This is the top half of a slide-in drone battery, measured from its joint with the tray and from the pack's front face. The tray's rim is 28.2 × 75 mm with 0.95 mm walls, a cell 25.6 mm wide, its long edges rounded 2 mm, reaches 5.95 mm up between 16.5 and 73.5 mm, and a charger with a lamp (8.4 mm right, 13.8 mm back) needs air over the first 15 mm; the drone's bay has its roof at 9.7 mm, and its tail window, with its top edge at 9.65 mm and the wall's inner face at 71.1 mm, has corners cut at 45° from 14.3 mm out and 5.25 mm up, which must refuse a pack put in upside down. The pack weighs 44 g, must stay in through a jolt of ten times gravity and come out by thumb and finger, the tray having a finger lip that ends at 81.2 mm and, in the middle of its back edge, a wall 12.8 mm wide and 6 mm high, for which the lid's back must be open. We build 100,000 a year.

A latch moulded into the lid saves a spring and a separate catch. It is a tongue 11 mm wide and 1.8 mm thick, rooted 56.7 mm back, with a 1 mm hook that overlaps the window's top edge by 0.75 mm. A jolt loads the hook with 4.3 N. Taken as a stiffly rooted beam, the tongue needs about 5.5 N on its ribbed pad to free the hook, at 20 MPa in its root; the lid's own give lowers that. The lid is thickened to 1.8 mm round the root so that the tongue does not spring from a 0.95 mm skin. When the pack is pushed in without a thumb on the pad, the window bends the tongue at its hook, 13.8 mm from the root: by the same reckoning that takes about 10 N and 24 MPa. Sharp corners in the slot beside the root would lift the stress there to the yield of ABS, some 40 MPa, and the tongue might crack with use, so they are rounded, by 0.5 mm at the tongue and 0.4 mm at the lid. The round at the tongue still raises the stress by about half, to 36 MPa, which is under the yield; rooted 2 mm further back, the tongue would see 33 MPa, and 50 MPa at its corners.

The upper long edges have 4.3 mm bevels that match the window, and the front edge slopes 1.5 mm as a lead-in.

Four slots over the charger let warm air out, and a 1.2 mm hole shows its lamp. Above the middle of the cell there is at least 1.6 mm for swelling. The lid is ABS, like its tray, so that the two can be welded by ultrasound.

CAD program (CadQuery, mm):

```python
"""Battery lid. The joint with the tray lies at z = 28.8 and the pack's front face at y = -24.2; back is +y, right is +x."""

from math import sqrt
import cadquery as cq

WALL = 1.2
DRAFT, RIB_DRAFT = 1.0, 0.6
PACK_HALF, PACK_Y, PACK_Z, PACK_WALL = 14.1, (-24.2, 50.8), (22.3, 28.8, 38.2), 0.95
PACK_BEVEL, PACK_LEAD_IN, GRIP_END_Y = 4.3, 1.5, 57.0  # the bevels on its lid key it
LATCH_HALF, LATCH_T, LATCH_ROOT_Y, HOOK_Y, HOOK_H = 5.5, 1.8, 32.5, 46.6, 1.0
CHARGE_LAMP = (8.4, -10.4)
PACK_VENT_X = (-6, -3, 0, 3)
PACK_VENT_Y = (-19.5, -11.5)


def pack(z, wall=0.0):
    """The lid, from the seam to height z; with wall, the room in it. It has a lead-in at the front, and its bevels."""
    (front, back), (low, seam, top) = PACK_Y, PACK_Z
    body = (
        cq.Workplane("XY", origin=(0, (front + back) / 2, seam))
        .sketch()
        .rect(2 * (PACK_HALF - wall), back - front - 2 * wall)
        .vertices()
        .fillet(1.6 - wall)
        .finalize()
        .extrude(z - seam, taper=DRAFT)
    )

    # Both bevels are at 45 degrees: z - y = lead_in at the front, x + z = knee at the sides
    lead_in = top - front - PACK_LEAD_IN - wall * sqrt(2)
    side_view = [(front - 1, low - 1), (back + 1, low - 1), (back + 1, top + 1), (top + 1 - lead_in, top + 1), (front - 1, front - 1 + lead_in)]
    knee = PACK_HALF - PACK_BEVEL + top - wall * sqrt(2)
    half = PACK_HALF + 1
    section = [(half, low - 1), (half, knee - half), (knee - top - 1, top + 1)]
    section += [(-x, h) for x, h in reversed(section)]
    return (
        body
        .intersect(cq.Workplane("YZ").polyline(side_view).close().extrude(20, both=True))
        .intersect(cq.Workplane("XZ").polyline(section).close().extrude(60, both=True))
    )


def pack_vents(z0, z1):
    """Slots over the charger."""
    y0, y1 = PACK_VENT_Y
    return (
        cq.Workplane("XY", origin=(0, 0, z0))
        .pushPoints([(x, (y0 + y1) / 2) for x in PACK_VENT_X])
        .rect(WALL, y1 - y0 + WALL)
        .extrude(z1 - z0)
        .edges("|Z")
        .fillet(0.45 * WALL)
    )


def latch_slot():
    """Widens downward from the top of the lid."""
    return (
        cq.Workplane("XY", origin=(0, (LATCH_ROOT_Y + 60) / 2, PACK_Z[2] + 0.1))
        .workplane(invert=True)
        .sketch()
        .rect(2 * (LATCH_HALF + 1), 60 - LATCH_ROOT_Y)
        .vertices()
        .fillet(0.4)
        .finalize()
        .extrude(PACK_Z[2] - PACK_Z[1] + 1.1, taper=-RIB_DRAFT)
    )


top, pad = PACK_Z[2], PACK_Y[1]
part = pack(top).cut(pack(top - PACK_WALL, PACK_WALL))

# The lid is as thick as the latch from side to side where that is rooted
root = (
    cq.Workplane("YZ")
    .polyline([(LATCH_ROOT_Y - 11, top - 0.5), (LATCH_ROOT_Y - 7, top - LATCH_T), (LATCH_ROOT_Y + 3, top - LATCH_T), (LATCH_ROOT_Y + 6, top - 0.5)])
    .close()
    .extrude(15, both=True)
    .intersect(pack(top - 0.3, 0.3))
)
lamp = cq.Workplane("XY", origin=(*CHARGE_LAMP, top - 2)).circle(1.2 / 2).extrude(2)
part = part.union(root).cut(latch_slot()).cut(lamp).cut(pack_vents(top - 2, top + 1))

ribs = [(GRIP_END_Y - 2 * k - dy, top + dz) for k in range(3) for dy, dz in ((0.1, 1.2), (1.1, 1.2), (1.3, 0.6), (1.9, 0.6))]
tongue = [(LATCH_ROOT_Y - 1, top - LATCH_T), (pad + 1, top - LATCH_T), (pad + 3, top - 1), (GRIP_END_Y, top - 1), *ribs, (pad - 0.3, top), (HOOK_Y, top),
          (HOOK_Y - 0.05, top + HOOK_H), (HOOK_Y - 0.6, top + HOOK_H), (HOOK_Y - 3, top), (LATCH_ROOT_Y - 1, top)]
part = part.union(cq.Workplane("YZ").polyline(tongue).close().extrude(LATCH_HALF, both=True))

# Rounds where the latch's sides meet its root, against cracks
part = (
    part.edges()
    .filter(lambda e: abs(abs(e.Center().x) - LATCH_HALF) < 0.1 and abs(e.Center().y - LATCH_ROOT_Y) < 0.1)
    .fillet(0.5)
)

result = part
```
